Two braces stand behind a 1,570 mm column and hold it square to its base plate. Design the brace.

- Column: a 6 mm plate with clearance holes for M6 at 100, 400 and 680 mm above the base, on the brace's centre line.
- Base: 20 mm plate, reaching 104 mm behind the column's back. It has clearance holes for M6 at 20 and 80 mm from that back, and a hole for a 6 mm pin at 50.
- A motor bracket, 164 mm wide, stands between the two braces, whose centre lines are 194 mm apart.
- Load: wires pull the column's upper end fore and aft, which brings 10 N m to each brace. Lean matters more than strength.
- Production: 160 a year.

What counts is the right angle between two edges. If the foot is out by 0.1 mm over its 100 mm, the column's top leans by 0.1 x 1,570 / 100 = 1.6 mm. So the outline is laser-cut with stock on the foot and the long edge, and both are then milled in one set-up and left bare of paint.

The plate is 12 mm 6061, thick enough for M6 threads in its edges with 3 mm of metal on either side. It leaves 9 mm to the motor bracket.

The web is 800 high, about half the column, and tapers from 100 mm deep at the foot to 22 at the tip, as the bending moment fades upward. At the top screw it is still 34 deep, enough for a 16 mm thread. A 6 mm pin hole in the foot fixes its place on the base.

The part in CadQuery (millimetres):

```python
"""Side web. Its foot and its long edge are milled square in one set-up and left bare: they set the column upright.
It is drawn lying down: x runs up from the base, y runs rearward from the column's back, and z = 0 is the middle of its thickness."""

import cadquery as cq

PLATE = 12
PIN_D = 6
PIN_DEPTH = 12
GUSSET_H = 800
GUSSET_FOOT = 100
GUSSET_TIP = 22
GUSSET_US, GUSSET_FOOT_BOLTS, GUSSET_PIN = (100, 400, 680), (20, 80), 50
PITCH = {3: 0.5, 4: 0.7, 5: 0.8, 6: 1, 12: 1.75, 16: 1.5}  # of ISO metric threads; M16 is a fine one


def drilled(d, spots, plane, depth):
    return cq.Workplane(plane).pushPoints(spots).circle(d / 2).extrude(depth)


def tapped(d, spots, plane, depth):
    return drilled(d, spots, plane, depth).union(drilled(d - PITCH[d], spots, plane, depth + 3 * PITCH[d]))


blank = (
    cq.Workplane("XY")
    .polyline([(0, 0), (GUSSET_H, 0), (GUSSET_H, GUSSET_TIP), (0, GUSSET_FOOT)])
    .close()
    .extrude(PLATE / 2, both=True)
)

result = (
    blank
    .cut(tapped(6, [(0, u) for u in GUSSET_US], "ZX", 16))
    .cut(tapped(6, [(y, 0) for y in GUSSET_FOOT_BOLTS], "YZ", 17))
    .cut(drilled(PIN_D, [(GUSSET_PIN, 0)], "YZ", PIN_DEPTH))
)
```
